The upper body half of a folding quadcopter covers its flight board and passes a finger's push to the power switch; 200,000 are needed a year. With x right, y to the nose and z up from the feet, it meets the lower shell at z 21.4 and four posts, 2.9 mm across just below their chamfered tips at z 24.1 and bored for 1.4 mm screws, at (±20.3, 24.6) and (±20.2, -28.6); 6 mm arms swing there up to z 23.3, the front pair 120° rearward from 34° forward, the rear pair 114° forward from 24° back. The board's top lies at z 23.2 out to x ±11.8, the switch at (0, -8.1) reaches z 25.7 and moves 0.15 mm at 1.6 N, and windows 12 and 13.8 mm wide, with 1.7 mm holes at (±3, -38.3) and (±3, 29.8), close the tail up to z 27.3 and the nose up to z 25.6.

A separate button would be one more piece to mould and fit, so the roof makes its own: a 0.8 mm horseshoe slot frees an 8.3 mm disc on a 4.7 mm neck, thinned to 0.6 mm from below so that it bends there. A pin under the disc stops 0.15 mm above the switch.

The shell is moulded in ABS with 1.05 mm walls. Over each post a 6 mm boss takes the post's tip, and a 1.05 mm web between post and screw head carries the clamping force, clear of the arm. Six ribs reach down to 0.1 mm above the board's edges and keep it from lifting.

The windows hang on 1.6 mm pegs, glued into their holes, with ledges behind their edges to take a finger's push. Their notches lean 3° a side, so the mould's halves can shut there without rubbing.

The model, in build123d:

```python
"""Top shell."""

import functools
import math
from build123d import *

ROTOR_X, ROTOR_Y = 38, 36.5
FRONT_ARM, REAR_ARM = 21.3, 19.5  # pivot to rotor
FRONT_SWEEP, REAR_SWEEP = 34, -24  # the open right arms, from +x
FRONT_FOLD, REAR_FOLD = -120, 114  # swing of the right arms into the waist
WALL = 1.05
DRAFT, RIB_DRAFT = 1.5, 0.6
SHUT_OFF = 3  # the lean of an opening's edges, along which the mould's halves shut on each other
INSIDE_R = 0.5
INSIDE_CORNER_R = 0.75
SEAM, BELLY = 21.4, 10.2
WAIST = 13.5
TAIL_Y, TAIL_CORNER_Y, TAIL_R = -42.6, -41.1, 80
NOSE_Y = 33.6
CROWN, CROWN_Y = 31.1, -3  # highest point of the back
CROWN_LONG_R, CROWN_CROSS_R = 400, 180
BEVEL_X, BEVEL_SLOPE, BEVEL_END_Y = 10.5, 0.36, 4  # the spine's shoulders fall away toward the tail
RIDGE_X, RIDGE_W, RIDGE_H = 9.4, 4, 0.45  # the head's sides step up to a ridge that runs into each horn
TAIL_ROUND = 2.0
EDGE_ROUND = 0.5
HEAD = [(19.3, 10.9, 0.7), (18.3, 20.2, 8), (17.0, 29.5, 1.2), (10.4, 37.1, 0.7), (8.5, NOSE_Y, 1.2), (0, NOSE_Y + 0.3, 80)]
NECK_Y = 5.4
CANOPY = [(0, TAIL_Y, TAIL_R), (WAIST, TAIL_CORNER_Y), (WAIST, NECK_Y), *HEAD]
REAR_LUGS = [(9, -41.3), (15.9, -41.0, 3.5), (19.9, -35.1, 1.5), (23.8, -33.4, 1.7), (26.3, -28.2, 4), (21.5, -22.7, 6), (11, -16.6)]
FRONT_LUGS = [(14, 16.0), (23.8, 19.8, 3.5), (26.4, 24.6, 3.5), (23.0, 29.9, 5), (13, 29.7)]
LUG_TOP, LUG_KNEE = 26.8, 25.1
REAR_BEVEL, FRONT_BEVEL = 1.3, 2.1  # how far the upper lugs' facets lean in
DIMPLE, DIMPLE_D, DIMPLE_DEPTH = (16.6, 25.6), 0.8, 0.1  # x and z on the head's rear walls
ARM_W = 6
ARM_TOP = 23.3
PLAY = 0.2
JAW_PLAY = 0.05
JAW_HIGH = ARM_TOP + JAW_PLAY
ROOT_R = 4.0
POST_D = 3.0
POST_TOP = 24.1
PIVOT_BOSS_D = 6
SCREW_HOLE_D = 1.6
COUNTERBORE_D = 3.1
SCREW_SEAT = POST_TOP + WALL
LEAD_IN, SLIP = 0.3, 0.1  # SLIP: the gap on each side of what is only laid in
JAW_END_Y = 11.1  # where the head's wall stops the folded front arm
CAP_D = 10.2
BUTTON_Y, BUTTON_D, BUTTON_SLOT, BUTTON_NECK, BUTTON_ROOT_Y = -8.1, 8.3, 0.8, 4.7, -14.4
BUTTON_PIN_D, BUTTON_GAP, NECK_T, NECK_L = 1.6, 0.15, 0.6, 1.6  # the neck is thinned from below
SYMBOL_D, SYMBOL_W, SYMBOL_DEPTH = 6, 0.6, 0.2
TAIL_WINDOW = (12, 27.3, 43, 38.3)  # width at its shelf, top, and how far its face and its pegs lie from the middle
NOSE_WINDOW = (13.8, 25.6, 34.4, 29.8)
WINDOW_T, WINDOW_GAP, WINDOW_LEDGE = 1.05, 0.15, 0.9
WINDOW_PEG_X = 3
WINDOW_PEG_D = 1.6
WINDOW_BOSS_D = 2.6
RAIL_Y = [BUTTON_Y + k * 16 for k in (-1, 0, 1)]
RIB_T = 1.3
BOARD_Z = 22.4
BOARD_T = 0.8
BOARD_X = 11.8
BOARD_TOP = BOARD_Z + BOARD_T
SWITCH_H = 2.5


def polar(r, angle, about=(0, 0)):
    return about[0] + r * math.cos(math.radians(angle)), about[1] + r * math.sin(math.radians(angle))


def lean(height, angle):
    return abs(height) * math.tan(math.radians(angle))


HINGES = {
    "front": (FRONT_ARM, polar(-FRONT_ARM, FRONT_SWEEP, (ROTOR_X, ROTOR_Y)), FRONT_SWEEP, FRONT_FOLD),
    "rear": (REAR_ARM, polar(-REAR_ARM, REAR_SWEEP, (ROTOR_X, -ROTOR_Y)), REAR_SWEEP, REAR_FOLD),
}
PIVOTS = [(side * pivot[0], pivot[1]) for _, pivot, _, _ in HINGES.values() for side in (1, -1)]


def whole(half):
    """A right half outline and its mirror image, anticlockwise."""
    return [*half, *((-p[0], *p[1:]) for p in reversed(half) if p[0])]


def profile(points, z, inset=0.0, least_r=0.2):
    """The face inside an anticlockwise outline at height z, moved in by inset; its rounded corners keep least_r."""
    corners = []
    for a, b, c in zip(points[-1:] + points, points, points[1:] + points[:1]):
        u, v = (Vector(b[:2]) - Vector(a[:2])).normalized(), (Vector(c[:2]) - Vector(b[:2])).normalized()
        corner = Vector(b[:2]) + Vector(-u.Y - v.Y, u.X + v.X) * (inset / (1 + u.dot(v)))
        radius = max(b[2] - math.copysign(1, u.cross(v).Z) * inset, least_r) if len(b) > 2 else 0
        corners.append((corner, radius))
    with BuildSketch() as sketch:
        Polygon(*(corner for corner, _ in corners), align=None)
        for corner, radius in corners:
            if radius:
                fillet(sketch.vertices().sort_by_distance(corner)[0], radius)
    return sketch.face().moved(Location((0, 0, z)))


def stack(points, *levels, least_r=0.2):
    """A ruled solid through one outline at several (height, inset)."""
    return Solid.make_loft([profile(points, z, inset, least_r).outer_wire() for z, inset in levels], ruled=True)


def tapered(*rectangles):
    """A ruled solid through level rectangles (x0, x1, y0, y1, z)."""
    return Solid.make_loft([Wire.make_polygon([(x0, y0, z), (x1, y0, z), (x1, y1, z), (x0, y1, z)]) for x0, x1, y0, y1, z in rectangles], ruled=True)


def block(x0, x1, y0, y1, z0, z1, draft=0.0):
    """A box with its sizes at z0; the sides lean in toward z1 by the draft."""
    (x0, x1), (y0, y1), off = sorted((x0, x1)), sorted((y0, y1)), lean(z1 - z0, draft)
    if not draft:
        return Solid.make_box(x1 - x0, y1 - y0, abs(z1 - z0), Plane((x0, y0, min(z0, z1))))
    if z1 < z0:
        x0, x1, y0, y1, z0, z1, off = x0 + off, x1 - off, y0 + off, y1 - off, z1, z0, -off
    return Solid.make_wedge(x1 - x0, z1 - z0, y1 - y0, off, off, x1 - x0 - off, y1 - y0 - off, Plane((x0, y1, z0), (1, 0, 0), (0, -1, 0)))


def flared(x0, x1, y0, y1, z0, z1, angles):
    """A box with its sizes at z0; the sides at x0, x1, y0 and y1 lean out toward z1, each by its own angle."""
    left, right, rear, front = (lean(z1 - z0, angle) for angle in angles)
    return tapered((x0, x1, y0, y1, z0), (x0 - left, x1 + right, y0 - rear, y1 + front, z1))


def pin(x, y, d, z0, z1, draft=0.0):
    """An upright round with diameter d at z0; it narrows toward z1 by the draft."""
    plane = Plane((x, y, z0), (1, 0, 0), (0, 0, math.copysign(1, z1 - z0)))
    return Solid.make_cone(d / 2, d / 2 - lean(z1 - z0, draft), abs(z1 - z0), plane) if draft else Solid.make_cylinder(d / 2, abs(z1 - z0), plane)


def turned(points, x=0.0, y=0.0, half_angle=180, about=0):
    """(radius, height) points revolved about an upright axis, half_angle to each side of a direction."""
    face = Face(Wire.make_polygon([(r, 0, z) for r, z in points]))
    return Solid.revolve(face, 2 * half_angle, Axis.Z).moved(Location((x, y, 0), about - half_angle))


def both(*solids):
    """Features of the right side, and the same on the left."""
    return [s for solid in solids for s in (solid, solid.mirror(Plane.YZ))]


def back_height(x, y):
    """The arched top of the canopy."""
    beyond = abs(x) - BEVEL_X
    shoulder = (beyond + math.hypot(beyond, 1)) / 2 * BEVEL_SLOPE * (max(BEVEL_END_Y - y, 0) / (BEVEL_END_Y - TAIL_Y)) ** 2
    ridge = math.tanh(2 * (abs(x) - RIDGE_X) / RIDGE_W) * RIDGE_H / 2 * max(y - BEVEL_END_Y, 0) / (NOSE_Y - BEVEL_END_Y)
    return CROWN - (y - CROWN_Y) ** 2 / (2 * CROWN_LONG_R) - x * x / (2 * CROWN_CROSS_R) - shoulder + ridge


@functools.cache
def under_back(depth):
    """All that lies deeper than depth under the arched top."""
    sections = []
    for y in range(-44, 41, 12):
        arch = [Vector(x, y, back_height(x, y) - depth) for x in range(-22, 23, 2)]
        feet = [Vector(p.X, y, BELLY) for p in (arch[-1], arch[0])]
        sections.append(Wire([Edge.make_spline(arch, parameters=list(range(len(arch)))), *Wire.make_polygon([arch[-1], *feet, arch[0]], close=False).edges()]))
    return Solid.make_loft(sections)


@functools.cache
def top_form(inset):
    """The top shell as solids: its outside (inset 0), or the room within a wall of that thickness."""
    low, high = SEAM - inset, CROWN + 1
    foot = inset - lean(inset, DRAFT)
    with BuildPart() as canopy:
        add(stack(whole(CANOPY), (low, foot), (high, inset + lean(high - SEAM, DRAFT)), least_r=INSIDE_CORNER_R if inset else 0.2))
        add(under_back(inset), mode=Mode.INTERSECT)
        back = canopy.faces().sort_by(Axis.Z)[-1]
        fillet([e for e in back.edges() if e.center().Y < TAIL_CORNER_Y + 2], TAIL_ROUND - inset)
        if inset in (0, WALL):
            back = canopy.faces().sort_by(Axis.Z)[-1]
            fillet([e for e in back.edges() if e.center().Y > TAIL_CORNER_Y + 4], INSIDE_R if inset else EDGE_ROUND)
    knee = (LUG_KNEE - inset * 0.4, inset + lean(LUG_KNEE - SEAM, DRAFT))
    return [canopy.part.solid(), *(stack(whole(half), (low, foot), knee, (LUG_TOP - inset, bevel + inset * 0.45)) for half, bevel in ((REAR_LUGS, REAR_BEVEL), (FRONT_LUGS, FRONT_BEVEL)))]


def jaws(z0, z1):
    """The room that the four arms sweep between the lugs; its two flanks are their stops."""
    rooms = []
    for end, (length, pivot, sweep, fold) in HINGES.items():
        first, last = sorted((sweep, sweep + fold))
        flanks = polar(ARM_W / 2, first - 90, pivot), polar(ARM_W / 2, last + 90, pivot)
        reach = length - CAP_D / 2
        with BuildPart() as room:
            with BuildSketch(Plane.XY.offset(z0)):
                Polygon(pivot, flanks[0], polar(reach, first, flanks[0]), polar(reach, (first + last) / 2, pivot), polar(reach, last, flanks[1]), flanks[1], align=None)
                with Locations(pivot):
                    Circle(ROOT_R + PLAY)
                if end == "front":
                    with Locations((pivot[0] - ROOT_R - 0.5, JAW_END_Y)):
                        Rectangle(ROOT_R + 1, pivot[1] - JAW_END_Y, align=Align.MIN)
            extrude(amount=z1 - z0)
        rooms.append(room.part.solid())
    return both(*rooms)


def end_face(y, half, depth):
    """Outline of a piece that closes the tail: its face is curved like the tail and stands at y; depth is its thickness at the sides."""
    slope = (TAIL_CORNER_Y - TAIL_Y) / WAIST
    return [(0, y, 0.9 * min(half / slope, TAIL_R)), (half, y + half * slope), (half, y + half * slope + depth)]


def peg(x, y, d, top, length):
    """A peg that hangs from a shoulder, with a lead-in at its tip."""
    return turned([(0, top - length), (d / 2 - 0.2, top - length), (d / 2, top - length + LEAD_IN), (d / 2, top), (0, top)], x, y)


def pane_back(width, face):
    """How far the back of a window's pane lies from the middle."""
    return -end_face(-face, width / 2, WINDOW_T)[-1][1]


def window_notches():
    """The top shell's openings for the tail and the nose window: one for the pane, and a narrower one for its shelf."""
    notches = []
    for (width, top, face, pegs), turn in ((TAIL_WINDOW, 180), (NOSE_WINDOW, 0)):
        pane, shelf = width / 2 + WINDOW_GAP - lean(WALL + WINDOW_GAP, SHUT_OFF), width / 2 + WINDOW_GAP - WINDOW_LEDGE
        notches += [cut.rotate(Axis.Z, turn) for cut in (
            flared(-pane, pane, pane_back(width, face) - SLIP, face + 0.5, top + WINDOW_GAP, SEAM - 1, (SHUT_OFF, SHUT_OFF, RIB_DRAFT, SHUT_OFF)),
            block(-shelf, shelf, pegs + 1.5, face, top + WINDOW_GAP, SEAM - 1, -RIB_DRAFT))]
    return notches


def counterbores():
    return [pin(x, y, COUNTERBORE_D, SCREW_SEAT, LUG_TOP + 1) for x, y in PIVOTS]


button_z = back_height(0, BUTTON_Y)
with BuildPart() as shell:
    add(top_form(0))
    add(top_form(WALL), mode=Mode.SUBTRACT)
    add(jaws(SEAM - 1, JAW_HIGH), mode=Mode.SUBTRACT)
    # Ledges behind the windows' edges take a finger's push
    for (width, _, face, _), way in ((TAIL_WINDOW, -1), (NOSE_WINDOW, 1)):
        back = pane_back(width, face)
        ledge = block(width / 2 - WINDOW_LEDGE, width / 2 + RIB_T + WINDOW_GAP, way * (back + 0.5), way * (back - SLIP - RIB_T), CROWN, SEAM, RIB_DRAFT)
        add(both((ledge & top_form(WALL / 2)[0]).solid()))
    add(window_notches(), mode=Mode.SUBTRACT)
    # Pivot bosses: each takes the tip of its post, and the screw's head bears over it
    add([pin(x, y, PIVOT_BOSS_D, LUG_TOP - 0.7, JAW_HIGH, RIB_DRAFT) for x, y in PIVOTS])
    add(counterbores(), mode=Mode.SUBTRACT)
    socket = POST_D / 2 + 0.02
    add([turned([(0, JAW_HIGH), (socket + LEAD_IN, JAW_HIGH), (socket, JAW_HIGH + LEAD_IN), (socket, POST_TOP), (SCREW_HOLE_D / 2, POST_TOP),
                 (SCREW_HOLE_D / 2, SCREW_SEAT), (0, SCREW_SEAT)], x, y) for x, y in PIVOTS], mode=Mode.SUBTRACT)
    # Button: a horseshoe slot, the neck as its spring, the power sign, and the pin on the switch
    with BuildSketch(Plane.XY.offset(button_z - 2)):
        with Locations((0, BUTTON_Y)):
            Circle(BUTTON_D / 2 + BUTTON_SLOT)
            Rectangle(BUTTON_NECK + 2 * BUTTON_SLOT, BUTTON_Y - BUTTON_ROOT_Y, align=(Align.CENTER, Align.MAX))
            Circle(BUTTON_D / 2, mode=Mode.SUBTRACT)
            Rectangle(BUTTON_NECK, BUTTON_Y - BUTTON_ROOT_Y, align=(Align.CENTER, Align.MAX), mode=Mode.SUBTRACT)
    extrude(amount=3, mode=Mode.SUBTRACT)
    add(block(-BUTTON_NECK / 2 - BUTTON_SLOT, BUTTON_NECK / 2 + BUTTON_SLOT, BUTTON_ROOT_Y, BUTTON_ROOT_Y + NECK_L, button_z - 2, button_z, DRAFT) & under_back(NECK_T), mode=Mode.SUBTRACT)
    with BuildSketch(Plane.XY.offset(button_z - SYMBOL_DEPTH - 0.05)):
        with Locations((0, BUTTON_Y)):
            Circle(SYMBOL_D / 2)
            Circle(SYMBOL_D / 2 - SYMBOL_W, mode=Mode.SUBTRACT)
            Rectangle(5 * SYMBOL_W, SYMBOL_D, align=(Align.CENTER, Align.MIN), mode=Mode.SUBTRACT)
            Rectangle(SYMBOL_W + 0.1, SYMBOL_D / 2 + 0.2, align=(Align.CENTER, Align.MIN))
    extrude(amount=1, mode=Mode.SUBTRACT)
    add(pin(0, BUTTON_Y, BUTTON_PIN_D, button_z - 0.7, BOARD_TOP + SWITCH_H + BUTTON_GAP, 1))
    # Pegs for the windows
    for (_, top, _, pegs), way in ((TAIL_WINDOW, -1), (NOSE_WINDOW, 1)):
        add(both(pin(WINDOW_PEG_X, way * pegs, WINDOW_BOSS_D, back_height(WINDOW_PEG_X, way * pegs) - 0.6, top, 1), peg(WINDOW_PEG_X, way * pegs, WINDOW_PEG_D, top, WALL + 0.5)))
    # Ribs that hold the flight board down, each over a rail of the lower shell that carries it
    add(both(*(block(BOARD_X - 0.9, WAIST - 0.7, y - RIB_T / 2, y + RIB_T / 2, back_height(BOARD_X, y) - 0.65, BOARD_TOP + SLIP, RIB_DRAFT) for y in RAIL_Y)))
    # A dimple in each of the head's rear walls
    along = (Vector(HEAD[0][:2]) - Vector(WAIST, NECK_Y)).normalized()
    out = Vector(along.Y, -along.X, 0)
    spot = Vector(WAIST, NECK_Y, DIMPLE[1]) + along * ((DIMPLE[0] - WAIST) / along.X) - out * (lean(DIMPLE[1] - SEAM, DRAFT) + DIMPLE_DEPTH)
    add(both(Solid.make_cylinder(DIMPLE_D / 2, 0.5, Plane(spot, z_dir=out))), mode=Mode.SUBTRACT)

result = shell.part
```
